The motor drives a robot reducer through this shaft: up to 15.9 N m and 4,050 rpm, 2,000 shafts a year. Use z = 0 at the middle of the planets, with +z toward the motor.

- **Motor sleeve:** external spline JIS D 2001, 20 x 14 x 1.25, with its tip at z = 57 and an M6 thread in the end.
- **Planets:** three, 36 teeth, module 1.25, shift -0.3, 6 wide, centred at z = 0, 33.75 mm from the axis. They must turn at half speed.
- **Motor-end bearing:** 20 x 32 x 7, from z = 30 to 37, slid on over the spline.
- **Far bearing:** 15 x 32 x 9, from z = -30 to -39; it locates the shaft both ways, with a 1 mm circlip.

The shaft is fed in from the far end through a passage of Ø26.8, when the planets are already in place. It must not reach beyond z = -43. Cables go elsewhere.

No cables pass through, so the shaft is solid. It is 16MnCr5, turned, hobbed and carburised for hard teeth on a tough core, with both journals ground.

Half speed at 33.75 centres gives an 18-tooth pinion, shifted +0.3 to match the planets. At Ø25.75 it goes through the Ø26.8 passage. It is 8 wide, so it covers the 6 mm planets with 1 mm to spare at each end. Chamfered tips help it into mesh, and three lines on the tail show which teeth meet the planets.

The spline is Ø19.75 over its tips, under the Ø20.01 journal, so the bearing slides over it. The hob runs out over a Ø16.8 neck, and a cone leads from there up to the journal.

At the tail, the step from the Ø18 shank to Ø15 and a circlip groove hold the far bearing. The shaft ends at z = -42, with an M5 thread.

The part in build123d (millimetres):

```python
"""Input shaft."""

from math import acos, cos, degrees, pi, radians, sin, sqrt, tan
from build123d import *

EDGE = 0.5
TAP_DRILL = {5: 4.2, 6: 5, 8: 6.8, 12: 10.2}
RUN_OUT = 4  # drilled beyond a blind thread
MODULE = 1.25
PINION_TEETH = 18
SHIFT = 0.3
BACKLASH = 0.04
PRESSURE_ANGLE = 20
PINION_D = MODULE * (PINION_TEETH + 2 + 2 * SHIFT)
PINION_W = 8
CENTRE_HOLE_ANGLE = 60
SHAFT_TIP, SHAFT_TAIL, TIP_THREAD, TAIL_THREAD = 57, -42, 6, 5
SPLINE_D, SPLINE_TEETH, SPLINE_MODULE, SPLINE_SHIFT, SPLINE_LEAD, TIP_D = 20, 14, 1.25, 0.8, 2.8, 16.8
SPLINE_TIP_D, SPLINE_ROOT_D = SPLINE_D - 0.2 * SPLINE_MODULE, SPLINE_D - 2.4 * SPLINE_MODULE
SPLINE_END, NECK_D, NECK_W = 45.5, 16.8, 3  # the hob runs out over a neck and the journal's lead-in, not in the teeth
SHANK_D, PINION_ROOT_R, TIP_HOLE_DEPTH, TAIL_HOLE_DEPTH = 18, 0.8, 12, 10
MARK_R, MARK_DEPTH = 5, 0.15  # three lines on the tail show the pinion teeth that meet the planets
FRONT_BORE = 20
TAIL_BORE = 15
FRONT_TIGHT, TAIL_TIGHT = 0.01, 0.006  # interference of the bearings' inner rings, k5 at the front and j5 on the tail: their C3 clearance takes it up
FRONT_JOURNAL_D = FRONT_BORE + FRONT_TIGHT
TAIL_D = TAIL_BORE + TAIL_TIGHT
FRONT_SEAT = 30
FRONT_W = 7
REAR_SEAT = -30
REAR_W = 9
JOURNAL_START, JOURNAL_END = FRONT_SEAT - EDGE, FRONT_SEAT + FRONT_W
TAIL_GROOVE_W = 1.1
TAIL_GROOVE_D = 14.3
REAR_FACE = REAR_SEAT - REAR_W


def polar(r, angle):
    return r * cos(radians(angle)), r * sin(radians(angle))


def section(*points):
    """Half of a round piece's section, from (radius, z) corners."""
    with BuildSketch(Plane.XZ) as half:
        with BuildLine():
            Polyline(*points, close=True)
        make_face()
    return half.sketch


def tip_lead(d, z, side):
    """The section that chamfers the tips of teeth of diameter d at their end z, so that they slide into mesh."""
    return section((d / 2 - EDGE, z), (d / 2 + EDGE, z), (d / 2 + EDGE, z - side * 2 * EDGE))


def rims(part, z, *diameters):
    """The circular edges of these diameters at height z."""
    return [e for e in part.edges().filter_by(GeomType.CIRCLE) if abs(e.arc_center.Z - z) < 1e-3 and any(abs(2 * e.radius - d) < 1e-3 for d in diameters)]


def flank(module, teeth, shift, thinned, d0, d1, steps):
    """(radius, half the tooth's angle) along an involute flank, from diameter d0 to d1."""
    alpha = radians(PRESSURE_ANGLE)
    base = module * teeth / 2 * cos(alpha)
    half = (pi / 2 + 2 * shift * tan(alpha) - thinned / module) / teeth + tan(alpha) - alpha
    radii = [(d0 + (d1 - d0) * k / steps) / 2 for k in range(steps + 1)]
    rolls = [acos(min(1, base / r)) for r in radii]
    return [(r, degrees(half - tan(roll) + roll)) for r, roll in zip(radii, rolls)]


def root_d(module, teeth, shift):
    return module * (teeth - 2.5 + 2 * shift)


def tooth_places(teeth, without=None):
    """The angle of each tooth, from +X, less the one at the angle without."""
    return [360 * k / teeth for k in range(teeth) if 360 * k / teeth != without]


def toothed(module, teeth, shift, thinned, tip, z, root=None, without=None):
    """An involute outline at height z, with a tooth on +X."""
    root = root or root_d(module, teeth, shift)
    side, places = flank(module, teeth, shift, thinned, root, tip, 5), tooth_places(teeth, without)
    with BuildSketch(Plane.XY.offset(z)) as outline:
        with BuildLine():
            for at, following in zip(places, [*places[1:], 360]):
                rising = Spline(*[polar(r, at - a) for r, a in side])
                falling = Spline(*[polar(r, at + a) for r, a in reversed(side)])
                ThreePointArc(rising @ 1, polar(tip / 2, at), falling @ 0)
                ThreePointArc(falling @ 1, polar(root / 2, (at + following) / 2), polar(root / 2, following - side[0][1]))
        make_face()
    return outline.sketch


groove = REAR_FACE - TAIL_GROOVE_W
with BuildPart() as shaft:
    # tail with its circlip groove, shank, the front bearing's journal with its lead-in, and the neck
    revolve(section((0, SHAFT_TAIL), (TAIL_D / 2, SHAFT_TAIL), (TAIL_D / 2, groove), (TAIL_GROOVE_D / 2, groove), (TAIL_GROOVE_D / 2, REAR_FACE), (TAIL_D / 2, REAR_FACE),
                    (TAIL_D / 2, REAR_SEAT), (SHANK_D / 2, REAR_SEAT), (SHANK_D / 2, JOURNAL_START), (FRONT_JOURNAL_D / 2, JOURNAL_START), (FRONT_JOURNAL_D / 2, JOURNAL_END),
                    (NECK_D / 2, SPLINE_END - NECK_W), (NECK_D / 2, SPLINE_END), (0, SPLINE_END)), Axis.Z)
    # spline, with a gap on +X, and its lead-in
    extrude(toothed(SPLINE_MODULE, SPLINE_TEETH, SPLINE_SHIFT, BACKLASH, SPLINE_TIP_D, SPLINE_END, SPLINE_ROOT_D).rotate(Axis.Z, 180 / SPLINE_TEETH), SHAFT_TIP - SPLINE_END)
    revolve(section((TIP_D / 2, SHAFT_TIP), (SPLINE_TIP_D - TIP_D / 2, SHAFT_TIP), (SPLINE_TIP_D - TIP_D / 2, SHAFT_TIP - 2 * SPLINE_LEAD)), Axis.Z, mode=Mode.SUBTRACT)
    extrude(toothed(MODULE, PINION_TEETH, SHIFT, BACKLASH, PINION_D, -PINION_W / 2), PINION_W)
    for side in (1, -1):
        revolve(tip_lead(PINION_D, side * PINION_W / 2, side), Axis.Z, mode=Mode.SUBTRACT)
        fillet(rims(shaft, side * PINION_W / 2, SHANK_D), PINION_ROOT_R)
    with Locations((0, 0, SHAFT_TIP)):
        CounterSinkHole(TIP_THREAD / 2, TIP_THREAD / 2 + EDGE, TIP_HOLE_DEPTH, CENTRE_HOLE_ANGLE)
        Hole(TAP_DRILL[TIP_THREAD] / 2, TIP_HOLE_DEPTH + RUN_OUT)
    with Locations(Location((0, 0, SHAFT_TAIL), (180, 0, 0))):
        CounterSinkHole(TAIL_THREAD / 2, TAIL_THREAD / 2 + EDGE, TAIL_HOLE_DEPTH, CENTRE_HOLE_ANGLE)
        Hole(TAP_DRILL[TAIL_THREAD] / 2, TAIL_HOLE_DEPTH + RUN_OUT)
    chamfer(rims(shaft, SHAFT_TAIL, TAIL_D), EDGE)
    with Locations((0, 0, SHAFT_TAIL)):
        with PolarLocations(MARK_R, 3):
            Box(TAIL_D / 2, sqrt(2) * MARK_DEPTH, sqrt(2) * MARK_DEPTH, (45, 0, 0), (Align.MIN, Align.CENTER, Align.CENTER), Mode.SUBTRACT)

result = shaft.part
```
